The body of a 57 mm square servo motor joins two end pieces 87 mm apart, holds the stator and sheds about 68 W. Measured from its front end, the steel stator core, 50.08 mm across and 56 mm long, starts at 13 mm and must stay put against 2.5 N m at 110 °C, clocked by a 2 mm pin from below at 65 mm; live posts reach out to a 47.2 mm circle from 73 to 81 mm and want all the air they can get, at least 3 mm wherever nothing insulates them from the body; the front end piece has a 49.37 mm spigot and M4 screws at 47.8 x 31.6 mm reaching 9.3 mm in, the rear one a 51.97 mm spigot and M3 screws at 49 x 32 mm reaching 6.8 mm. Mounting screws with 8.5 mm heads sit at the front on a 47.14 mm square and must clear the body; the yearly need is 1,000.

Heat and a constant section both point to an aluminium extrusion. The die is cheap enough for 1,000 a year, and the cooling ribs cost nothing extra. 6063-T6 is sawn to length, and all three bores are turned in one chucking so that both ends and the stator share an axis.

The stator bore is 50 mm, 0.08 mm under the core, which is shrunk in with the housing at 180 °C. A 49.4 mm front bore leaves a 0.3 mm shoulder to stop it. Behind the core the bore opens to 52 mm and gives the live posts 2.4 mm. That is 0.6 mm short of the 3 mm, so a 0.25 mm aramid paper liner is glued into the bore from 71.3 to 83.8 mm, between the posts and the body. The motor must not be powered without it.

The corners are recessed to 19 mm from the middle, and the 8.5 mm heads reach in to 19.32 mm, which leaves 0.32 mm between them. Recesses at 19.3 mm would leave 0.02 mm, and that is too little: the screws can shift 0.05 mm in their 5.1 mm holes, and an extrusion varies by more still, so a head could foul the body. A 2 mm radius in the recesses' inner corners keeps 1.7 mm of wall to the rear bore, where the ribs' 0.4 mm radius would leave 1 mm. Beside the M4 threads 1.2 mm of wall is left, and beside the M3 1.5 mm. Top and underside have two grooves on each side of the centre. The flanks have only the inner one, because the outer would thin the wall over the M4 threads to 1 mm.

CAD program (FreeCAD, mm):

```python
"""Housing. z = 0 is its front end; z points rearward and y up.

Sizes that end in _y are measured from the motor's mounting face, flange_t in front of that end.
"""

import FreeCAD as App
import Part
from FreeCAD import Vector
from math import cos, radians, sin

lead_in = 0.3
flange_t = 7
housing_l = 87
screw_d = 4
flange_screw_span = (47.8, 31.6)
flange_thread_l = 11.5
flange_drill_l = 14
thread_mouth_d = 4.5
coarse_pitch = {2: 0.4, 2.5: 0.45, 3: 0.5, 4: 0.7}
plate_screw = (3, 10)
plate_screw_span = (49, 32)
plate_thread_l = 8.5
plate_drill_l = 10.5
plate_mouth_d = 3.4
housing_w = 56.8
recess_at = 19  # 0.32 clear of the 8.5 head of an ISO 4762 M5 mounting screw
recess_r = 2  # in the recesses' inner corners; it keeps the wall to the rear bore
grooves = ((7.5, 11), (14, 17.3))
flank_grooves = grooves[:1]  # the flanks are solid beside the end screws
groove_h = 1.5
rib_r = 0.4
front_bore_d = 49.4
stator_bore_d = 50
rear_bore_d = 52
stator_pin = (2, 4)  # ISO 2338, underneath; it clocks the stack
stator_pin_y = 72
sheet_t = 0.5
sheets = 112
stack_l = sheets * sheet_t
stack_y = 20
stack_end_y = stack_y + stack_l


def polar(r, angle):
    return r * cos(radians(angle)), r * sin(radians(angle))


def rotated(points, angle):
    c, s = polar(1, angle)
    return [(x * c - y * s, x * s + y * c) for x, y in points]


def corners_of(w, h):
    return [(sx * w / 2, sy * h / 2) for sx, sy in ((1, 1), (-1, 1), (-1, -1), (1, -1))]


def chamfered(corners):
    """(diameter, z) points of a turned outline; a third number breaks that corner at 45 degrees."""
    points = []
    for k, (d, z, *size) in enumerate(corners):
        if not size:
            points.append((d, z))
            continue
        for other in (corners[k - 1], corners[(k + 1) % len(corners)]):
            way = Vector((other[0] - d) / 2, other[1] - z, 0)
            way.normalize()
            points.append((d + 2 * way.x * size[0], z + way.y * size[0]))
    return points


def turned(corners):
    """Solid of revolution about z from the (diameter, z) corners of its half section."""
    points = [Vector(d / 2, 0, z) for d, z in chamfered(corners)]
    section = Part.Face(Part.makePolygon(points + points[:1]))
    return section.revolve(Vector(0, 0, 0), Vector(0, 0, 1), 360)


flange_screw_holes = corners_of(*flange_screw_span)
plate_screw_holes = corners_of(*plate_screw_span)


def housing_side(spans):
    top, floor = housing_w / 2, housing_w / 2 - groove_h
    half = [p for a, b in spans for p in ((a, top), (a, floor), (b, floor), (b, top))] + [(recess_at, top)]
    return [(recess_at, recess_at)] + half[::-1] + [(-x, y) for x, y in half]


def housing_outline():
    """Top and underside have a land and four ribs, each flank a land and two wide ribs."""
    return [p for k, spans in enumerate((grooves, flank_grooves) * 2) for p in rotated(housing_side(spans), 90 * k)]


def housing_profile():
    """Face of the outline, with its square corners rounded."""
    points = [Vector(x, y, 0) for x, y in housing_outline()]
    arcs = []
    for k, p in enumerate(points):
        r = rib_r if max(abs(p.x), abs(p.y)) > recess_at + recess_r else recess_r
        back = points[k - 1] - p
        ahead = points[(k + 1) % len(points)] - p
        back.normalize()
        ahead.normalize()
        middle = p + (back + ahead) * (r * (1 - cos(radians(45))))
        arcs.append((p + back * r, middle, p + ahead * r))
    edges = []
    for k, (start, middle, end) in enumerate(arcs):
        edges.append(Part.Arc(start, middle, end).toShape())
        edges.append(Part.LineSegment(end, arcs[(k + 1) % len(arcs)][0]).toShape())
    return Part.Face(Part.Wire(edges))


def threaded_hole(d, mouth_d, thread_l, drill_l):
    """Countersunk screw hole from the origin along +z, with its core drilled deeper."""
    drill_d = d - coarse_pitch[d]
    return turned([(0, 0), (mouth_d, 0), (d, (mouth_d - d) / 2), (d, thread_l),
                   (drill_d, thread_l), (drill_d, drill_l), (0, drill_l)])


def placed(shape, position, angle=0):
    """Copy of the shape, turned about x and then moved."""
    placement = App.Placement(Vector(*position), App.Rotation(Vector(1, 0, 0), angle))
    return shape.transformed(placement.toMatrix())


housing_bore = [(rear_bore_d + 2, housing_l), (rear_bore_d, housing_l, lead_in), (rear_bore_d, stack_end_y + 2 - flange_t),
                (stator_bore_d, stack_end_y - flange_t), (stator_bore_d, stack_y - flange_t), (front_bore_d, stack_y - flange_t),
                (front_bore_d, 0, lead_in), (front_bore_d + 2, 0)]

housing = housing_profile().extrude(Vector(0, 0, housing_l))
housing = housing.cut(turned([(0, housing_l + 1), (rear_bore_d + 2, housing_l + 1), *housing_bore, (front_bore_d + 2, -1), (0, -1)]))

flange_hole = threaded_hole(screw_d, thread_mouth_d, flange_thread_l, flange_drill_l)
plate_hole = threaded_hole(plate_screw[0], plate_mouth_d, plate_thread_l, plate_drill_l)
pin_hole = turned([(0, 0), (stator_pin[0] + 2 * lead_in, 0), (stator_pin[0], lead_in),
                   (stator_pin[0], housing_w / 4), (0, housing_w / 4)])

holes = [placed(flange_hole, (x, y, 0)) for x, y in flange_screw_holes]
holes += [placed(plate_hole, (x, y, housing_l), 180) for x, y in plate_screw_holes]
holes.append(placed(pin_hole, (0, -housing_w / 2, stator_pin_y - flange_t), -90))
for hole in holes:
    housing = housing.cut(hole)

result = housing
Part.show(result)
```
